Two parallel beams carry the gripper's fork and slide 400 mm back and forth at 500 mm/s. Their front ends are joined; their rear ends are free, and could spread or be knocked out of line. Design the piece that joins them there, 500 a year.

The beams are 50 mm square, stainless, with their middles 430 apart. Each has two M5 threads in its top, 135 and 160 from its rear end. The space between the beams must stay open, as a cylinder lies there. Above them there is 200 mm of room, and the fixed frame comes within 250 of their rear ends. No payload goes through this piece, but it should stand a 200 N knock on its edge. It gets splashed.

A flat strap across the beams would hold their distance, but bend easily up and down. The plate is therefore an angle: 4 mm stainless 304, laser-cut and folded once.

Its 70 mm flange lies on top of both beams and is as wide as they are over their outsides, 480 mm. Four 5.5 mm holes take the M5 screws, two for each beam, so that the plate also keeps the beams square to each other. The other leg stands up 135 mm, which stiffens the span and leaves the space between the beams free.

Two upright slots of 90 x 36 mm go through the standing leg. Across them 408 mm of width remain, 100 of them outside each slot. A 200 N knock at a top corner falls mostly on those 100 mm, and bends them with 27 N m at most, or 101 MPa; 304 yields at about 210 MPa.

The inner bend radius is 6 mm, one and a half times the sheet, and the top corners are rounded.

CAD program (build123d, mm):

```python
"""Tail plate. On the beams, -y is up and z points forward: y = 0 lies on their tops, and z = 0, the standing leg's rear face, is 105 from their rear ends."""

import math
from typing import NamedTuple
from build123d import *

LEAD_IN = 1
CLEAR = {4: 4.5, 5: 5.5, 6: 6.6, 8: 9, 10: 11, 12: 13.5, 16: 17.5, 20: 22}
BEND_RADIUS = 1.5  # inside, in thicknesses of the sheet
BEAM = 50
BEAM_Y = 215
TAIL_T = 4
TAIL_H = 135
TAIL_FLANGE = 70
TAIL_SLOT = (90, 36)
TAIL_SLOT_Y = 122


def spot(point, out):
    return Plane(origin=point, z_dir=out).location


class Drilling(NamedTuple):
    """A drilled hole, tapped if it has a pitch. Its place is its mouth, with z out of the metal."""
    at: Location
    d: float
    depth: float
    pitch: float = 0
    through: bool = False
    reamed: bool = False

    @property
    def drill(self):
        return round(self.d - (0.5 if self.reamed else self.pitch) + 0.01, 1)

    @property
    def drill_depth(self):
        return self.depth + (1 if self.through else 3 * self.pitch)


def drilled(places, d, depth):
    return [Drilling(at, d, depth, through=True) for at in places]


def turned(*profile):
    """A solid of revolution about z through points (radius, z)."""
    with BuildPart() as part:
        with BuildSketch(Plane.XZ):
            Polygon(*profile, align=None)
        revolve(axis=Axis.Z)
    return part.part


def hole_room(hole):
    r, core, deep = hole.d / 2, hole.drill / 2, hole.drill_depth
    if hole.through:
        return hole.at * turned((0, -deep), (r, -deep), (r, 1), (0, 1))
    thread = [(core, -hole.depth), (r, -hole.depth)] if hole.pitch else [(r, -deep)] * hole.reamed
    return hole.at * turned((0, -deep - core / math.tan(math.radians(59))), (core, -deep), *thread, (r, 1), (0, 1))


def seat_room(seat):
    mouth = seat.bores[0][0] / 2 + LEAD_IN
    points, top = [(0, 1), (mouth, 1), (mouth, 0)], LEAD_IN
    for d, depth in seat.bores:
        points += [(d / 2, -top), (d / 2, -depth)]
        top = depth
    return seat.at * turned(*points, (0, -top))


def machined(blank, seats=(), holes=()):
    """The blank with its seats bored and its holes drilled."""
    with BuildPart() as part:
        add(blank)
        for seat in seats:
            if seat.bores:
                add(seat_room(seat), mode=Mode.SUBTRACT)
        if holes:
            add([hole_room(hole) for hole in holes], mode=Mode.SUBTRACT)
    return part.part


def bend_outside(thickness):
    return (BEND_RADIUS + 1) * thickness


def folded(leg, thickness, width, flange, holes, d):
    """A sheet bracket: the leg lies on z = 0 toward -y, and the flange stands up along y = 0."""
    t, bend = thickness, bend_outside(thickness)
    with BuildPart() as part:
        extrude(leg, amount=t)
        with BuildSketch(Plane.YZ):
            with BuildLine():
                RadiusArc((-bend, 0), (0, bend), -bend)
                Polyline((0, bend), (0, flange), (-t, flange), (-t, bend))
                RadiusArc((-t, bend), (-bend, t), bend - t)
                Line((-bend, t), (-bend, 0))
            make_face()
        extrude(amount=width / 2, both=True)
    return machined(part.part, holes=drilled([spot((x, 0, z), (0, 1, 0)) for x, z in holes], d, t))


TAIL_SCREWS = (30, 55)

width = 2 * BEAM_Y + BEAM
with BuildSketch() as leg:
    with Locations((0, -TAIL_H)):
        Rectangle(width, TAIL_H - bend_outside(TAIL_T), align=(Align.CENTER, Align.MIN))
    fillet(leg.vertices().group_by(Axis.Y)[0], 8)
    with Locations(*[(i * TAIL_SLOT_Y, -TAIL_H / 2 - 5) for i in (-1, 1)]):
        SlotOverall(*TAIL_SLOT, rotation=90, mode=Mode.SUBTRACT)

result = folded(leg.sketch, TAIL_T, width, TAIL_FLANGE, [(i * BEAM_Y, z) for i in (-1, 1) for z in TAIL_SCREWS], CLEAR[5])
```
